A crane boom is stiffened by a flat steel strap that runs over its top like a bowstring. We need the post that holds the strap off the boom, 2,400 a year. The boom is a tube 60 mm wide, whose 7 mm corner radii leave a flat 46 mm wide on top. The strap is 45 mm wide and runs parallel to the boom for 42 mm, with its underside 82 mm above it, before it slopes away at both ends. The strap presses down with at most 35 kN, and all three pieces are welded together.

The load is plain compression on a short piece, so a length of 40 x 40 x 3 square tube in S355 does it. Its 420 mm² carry 35 kN at 83 MPa, and at 82 mm long it is far too stocky to buckle.

The 40 mm width comes from the two faces it meets. It stays within the strap's 42 mm flat, so the strap's bends don't ride on its edge. It leaves 2.5 mm on each side under the 45 mm strap, and 3 mm on each side on the boom's 46 mm flat, for the weld beads.

Both ends are sawn square, with no holes or further work. It is welded on and powder-coated with the boom.

The model, in CadQuery:

```python
"""Strut."""

import cadquery as cq

STRUT_TUBE = (40, 40, 3, 6)
STRUT_H = 82

w, h, wall, r = STRUT_TUBE

outer = cq.Workplane("YZ").rect(w, h).extrude(STRUT_H).edges("|X").fillet(r)
bore = (
    cq.Workplane("YZ")
    .rect(w - 2 * wall, h - 2 * wall)
    .extrude(STRUT_H)
    .edges("|X")
    .fillet(r - wall)
)

result = outer.cut(bore)
```
